The refrigerant face of a chiller's plate evaporator runs at about 3 °C in a room at 25 °C and 50% humidity, and it must not sweat. Insulate that face. With the datum at its centre, two 20 mm pipe stubs stand 12 mm proud at (24, ±125), and their pipes are already brazed in when this part goes on. A sensor boss 18 mm across stands 10 mm proud at (-24, -125). The sensor in it has a 17 mm hexagon and stands 14 mm beyond the boss, with only a thin cable after that. The insulation already round the pack's edge measures 106 x 308 mm outside, with 29 mm corners, and its end should be covered too. One for each of 300 machines a year.

Closed-cell foam keeps room air away from the cold metal, and with an adhesive back it needs no fixings. At 10 mm thick, with a conductivity of 0.036 W/mK and 8 W/m²K to the air, the outside sits at 25 - 22 × 0.125 / 0.403 = 18 °C. The dew point is 14 °C. The thickness also brings it level with the sensor boss.

The outline, 106 x 308 mm with 29 mm corners, matches the edge insulation and closes its end. The holes are cut 2 mm small, 18 for the stubs and 16 for the boss, so the foam grips.

The brazed pipes can't be threaded through a hole, so a plain slit runs from each stub hole to the near edge, and the foam opens round the stub. A 10 mm slot would open as well, but it would leave a bare strip 11 °C below the dew point, which would sweat. The tight hole pulls the slit apart, so its edges are stuck together behind the stub with contact adhesive. The die's blade takes no foam away; the model has the slit 0.3 mm wide only to show it. The sensor gets a plain hole, which stretches over its hexagon. One die cuts it all.

The jacket leaves cold metal bare at the sensor and the end of its boss, and on the last 2 mm of each stub. These would sweat, so once the jacket is on they are wrapped in two layers of 3 mm foam tape, lapped onto the jacket and closed round the sensor's cable. With the same conductivity, the outside of the tape sits at 25 - 22 × 0.125 / 0.292 = 16 °C; a single layer would stay below the dew point. The model below is of the jacket alone, and lacks the tape.

The model, in FreeCAD:

```python
"""Gas side jacket."""

import FreeCAD as App
import Part
from FreeCAD import Vector

SIDES = (-1, 1)
PLATE_SIZE = (86, 288)
PLATE_CORNER = 19
PLATE_PORTS = (48, 250)
WELL_D = 18
JACKET = 10
JACKET_GRIP = 2
STUB_D = 20
SLIT = 0.3  # only to show it: the die's blade takes no foam away


def corners(size):
    return [(i * size[0] / 2, j * size[1] / 2) for i in SIDES for j in SIDES]


def span(size):
    return -size[0] / 2, size[0] / 2, -size[1] / 2, size[1] / 2


WATER_PORTS, GAS_PORTS = corners(PLATE_PORTS)[:2], corners(PLATE_PORTS)[2:]


def block(x0, x1, y0, y1, z0, z1, corner=0):
    """A rectangle, with round corners if given, extruded along z."""
    box = Part.makeBox(x1 - x0, y1 - y0, z1 - z0, Vector(x0, y0, z0))
    if corner:
        upright = [e for e in box.Edges if e.BoundBox.ZLength > (z1 - z0) / 2]
        box = box.makeFillet(corner, upright)
    return box


def holes(d, points, start, end):
    return [Part.makeCylinder(d / 2, end - start, Vector(x, y, start)) for x, y in points]


def jacket_face(pierced):
    face = block(*span([size + 2 * JACKET for size in PLATE_SIZE]), 0, JACKET, corner=PLATE_CORNER + JACKET)
    return face.cut(holes(STUB_D - JACKET_GRIP, pierced, 0, JACKET))


part = jacket_face(GAS_PORTS)
part = part.cut(holes(WELL_D - JACKET_GRIP, WATER_PORTS[:1], 0, JACKET))
for x, y in GAS_PORTS:  # slits, to go round the stubs once they are brazed; their edges are then glued together
    part = part.cut(block(x, PLATE_SIZE[0], y - SLIT / 2, y + SLIT / 2, 0, JACKET))

result = part.removeSplitter()
Part.show(result)
```
